- Seats a robot's battery on its pelvis deck and stops it sliding in a fall. The pack goes in and out from the rear, without tools.
- Datum: deck top, midline, and the line of the yaw axes; plus is rearward.
- Pack: 47 x 96 x 30 mm, 290 g, front end at -12.5 mm.
- Deck threads: M2.5, 30 mm each side, at +44.5 mm.
- In the way on the deck: sheet feet from 15 mm outward, -15 to +36 mm, with screw heads up to 3.65 mm high; smaller heads from 10 mm outward, at -8 and +8 mm.
- Strap: 16 mm wide at +60 mm, down both flanks of the pack.
- Above: a cover 40.4 mm up.
- Load: ten times the pack's weight, 28 N, forward, rearward or sideways.
- Six a year.

The pack has to sit above the screw heads and still leave height to lift it out. A 5 mm bed clears the heads by 1.35 mm and leaves 5.4 mm over the pack.

End lips 2 mm high stop it fore and aft. It is lifted over the rear one and slid out, with 3 mm still free above. Side lips do not block that path, so they stand 5 mm high, two on each side, with 0.3 mm play. The pack's middle lies 9 mm ahead of the front pair, which are 30.5 mm ahead of the rear pair. So in a sideways fall one front lip takes 28 x 39.5 / 30.5 = 36 N, and 36 N x 5 mm over 10 mm³ gives 18 MPa.

Acetal suits this: it slides well, does not short a damaged pack, and carries such stresses easily. The tray is milled from one plate, with the lips left standing.

In front it is an 18 mm wide spine between the feet and screw heads. Behind the feet, two ears reach the deck's threads. At the strap it narrows to the pack's 47 mm, so the strap pulls on pack and deck.

CAD program (CadQuery, mm):

```python
"""Battery tray. Lifts the pack over the screw heads; its end and side lips stop it in a fall, and the strap keeps it between them"""

import cadquery as cq

PLATE = 5
CLEAR = {2: 2.2, 2.5: 2.7, 3: 3.2}
DECK_TONGUE = 40
BATTERY = (47, 96, 30)
BATTERY_Y = -12.5
STRAP_Y = 60
STRAP_W = 16
TRAY_SPINE, TRAY_EAR, TRAY_LIP, LIP_T = 9, (30, 44.5), 2, 2.5
SIDE_LIP, SIDE_LIP_X, SIDE_LIP_Y = (3, 8, 5), BATTERY[0] / 2 + 1.8, (TRAY_EAR[1], 75)
TRAY_BED = (BATTERY_Y - 0.5, BATTERY_Y + BATTERY[1] + 0.5)
TRAY_SCREWS = [(s * TRAY_EAR[0], TRAY_EAR[1]) for s in (1, -1)]


def rounded(points, radius, height):
    """A polygon plate with round corners; a third number at a point is that corner's own radius."""
    plate = cq.Workplane("XY").polyline([p[:2] for p in points]).close().extrude(height)
    for p in points:
        corner = cq.selectors.NearestToPointSelector((p[0], p[1], height / 2))
        plate = plate.edges(corner).fillet(p[2] if len(p) > 2 else radius)
    return plate


def both_sides(half):
    """The points of an outline from those of its +x half."""
    return [*half, *((-p[0], *p[1:]) for p in reversed(half))]


def tray_plate(height):
    side, (x, y), ear = BATTERY[0] / 2, TRAY_EAR, 5.5
    wing, start, end = SIDE_LIP_X + SIDE_LIP[0] / 2 + 1, STRAP_Y + STRAP_W / 2 + 2.5, TRAY_BED[1] + LIP_T
    half = [
        (TRAY_SPINE, TRAY_BED[0] - LIP_T, 1),
        (TRAY_SPINE, y - ear),
        (x + ear, y - ear),
        (x + ear, y + ear),
        (side, y + ear),
        (side, start),
        (wing, start, 1),
        (wing, end, 1),
    ]
    return rounded(both_sides(half), 2.2, height)


bed = (
    cq.Workplane("XY", origin=(0, TRAY_BED[0], PLATE))
    .box(2 * DECK_TONGUE, TRAY_BED[1] - TRAY_BED[0], TRAY_LIP, centered=(True, False, False))
)
side_lips = (
    cq.Workplane("XY")
    .pushPoints([(s * SIDE_LIP_X, y) for s in (1, -1) for y in SIDE_LIP_Y])
    .slot2D(SIDE_LIP[1], SIDE_LIP[0], 90)
    .extrude(PLATE + SIDE_LIP[2])
)
screw_holes = cq.Workplane("XY").pushPoints(TRAY_SCREWS).circle(CLEAR[2.5] / 2).extrude(PLATE)

result = tray_plate(PLATE + TRAY_LIP).cut(bed).union(side_lips).cut(screw_holes)
```
